Each lower corner of a 450 kg laboratory cabinet needs a seat for a swivel castor, in the angle between a side rail and a front or rear rail, both of mild steel tube 40 mm high with their undersides level. The castor's top plate, 77 × 67 × 2.5 mm with holes for M8 on 61.5 × 51.5 mm, bears at that level with its long side along the front or rear rail; its middle lies 42 mm from that rail's inner face and 85 mm from the side rail's, and a floor sheet covers the space 40 mm above. An M6 thread for a levelling foot's bracket comes through the side rail's inner face, 30 mm from the front or rear rail and 12 mm above the undersides. On an uneven floor three castors carry everything, 1.5 kN each, with the wheel touching up to 30 mm off the castor's axis; we need 80 a year, for left- and right-handed corners.

The seat has to carry 1.5 kN beside two rails, and fit corners of both hands. I chose a flat plate of S235, laser-cut to 140 × 90 × 8 mm, welded to the rails along two edges and powder-coated with the frame. The edge of the bracket's M6 thread is only 1 mm above the pad, so on the upper side the weld along the side rail leaves out the stretch from 20 to 40 mm from the front or rear rail.

If the weld on the long edge took everything, the lever would be 42 + 30 = 72 mm. With 124 mm of straight edge, that gives 1470 × 72 / (124 × 8² / 6) = 80 MPa, about a third of the yield strength.

The four holes are tapped M8, because the floor sheet would hide any nuts. An M8 × 10 screw passes the castor's 2.5 mm plate and has 7.5 mm of thread, so its tip stays inside the pad.

The hole pattern is off-centre, but the plate is flat on both sides and tapped right through. Turned over, the same piece fits the opposite hand. The 8 mm corner radius clears the weld where the rails meet.

The model, in OpenSCAD:

```openscad
// Castor pad. Lies in the corner between two bottom rails.
// The origin is on the castor's axis, halfway through the pad's thickness;
// the side rail is at -x, the front or rear rail at -y.
// CASTOR_AT is measured from the cabinet's outer corner;
// SLIM and TUBE are the widths of the side rail and of the front or rear rail.

$fn = 96;

TUBE = 40;
SLIM = 20;
CASTOR_AT = [105, 82];
CASTOR_HOLES = [61.5, 51.5];
CASTOR_PAD = [140, 90, 8];

eps = 0.01;


function corners(size, z = 0) =
    [for (u = [-1, 1], v = [-1, 1]) [u * size[0] / 2, v * size[1] / 2, z]];


module block(wide, long, z0, z1, r) {
    translate([0, 0, z0])
        linear_extrude(z1 - z0)
            offset(r)
                square([wide - 2 * r, long - 2 * r], center = true);
}


module bore(d, z0, z1) {
    translate([0, 0, z0 - eps])
        cylinder(d = d, h = z1 - z0 + 2 * eps);
}


difference() {
    translate([SLIM + CASTOR_PAD[0] / 2 - CASTOR_AT[0], TUBE + CASTOR_PAD[1] / 2 - CASTOR_AT[1], 0])
        block(CASTOR_PAD[0], CASTOR_PAD[1], -CASTOR_PAD[2] / 2, CASTOR_PAD[2] / 2, r = 8);
    for (p = corners(CASTOR_HOLES))
        translate(p)
            bore(8, -CASTOR_PAD[2] / 2, CASTOR_PAD[2] / 2);
}
```
